A waiter robot's upper frame, with arms, trays and head, comes off its mast at the waist. This part is the foot of that frame. Sizes are from the mast's axis, x across and y to the rear.

- Above: a 38.1 mm square steel tube stands on the axis.
- Below: a flat steel cap with M6 threads on a 68 mm square, and two 3 mm pins standing up at x = ±36 that set the frame's direction.
- The cap has two openings that start at x = ±50 and stay clear.
- A cable loom comes up at y = −35 through a snap bush for a 25 mm hole.
- The tube must be vented.
- Load: 50 N m, bending forward: 31 from 50 N on each of the two trays, the rest from the weight of trays, carrier and forearms.
- Indoors, dry; 200 a year.

The tube has to be welded on and the joint must come apart, so this is a bolted flange: S235 plate, laser cut, with its pin holes drilled.

It measures 92 x 108 mm. The width stops 4 mm short of the cap's openings, and the length leaves 6.5 mm of metal in front of the loom's hole. Four 6.6 mm holes take the M6 screws.

The 50 N m gives 50 000 / 68 = 735 N on each pair of screws, which stand 15 mm from the tube's face. With 4.76 mm of thickness that is 11 000 N mm / 347 mm³, about 32 MPa, so the plate is stiff rather than highly stressed.

The pin holes are 3.2 mm, so the frame goes over the 3 mm pins and still points the right way. A 20 mm hole in the middle vents the tube.

CAD program (build123d, mm):

```python
"""Waist plate."""

from build123d import *

PLATE = 4.76
CLEAR = {3: 3.4, 4: 4.5, 5: 5.5, 6: 6.6}  # clearance holes
PIN_WAY = 3.2
WAIST_PLATE = (92, 108)
WAIST_BOLTS = 68
WAIST_PINS = [(-36, 0), (36, 0)]
LOOM_Y, LOOM_HOLE = -35, 25
SIDES = (-1, 1)


def corners(width, length):
    return [(i * width / 2, j * length / 2) for i in SIDES for j in SIDES]


def holes(points, diameter):
    """Round holes in the sketch that is being drawn."""
    with Locations(*points):
        Circle(diameter / 2, mode=Mode.SUBTRACT)


with BuildPart() as plate:
    with BuildSketch():
        RectangleRounded(*WAIST_PLATE, 10)
        holes(corners(WAIST_BOLTS, WAIST_BOLTS), CLEAR[6])
        holes([(0, 0)], 20)  # vents the tube
        holes(WAIST_PINS, PIN_WAY)
        holes([(0, LOOM_Y)], LOOM_HOLE)
    extrude(amount=PLATE)

result = plate.part
```
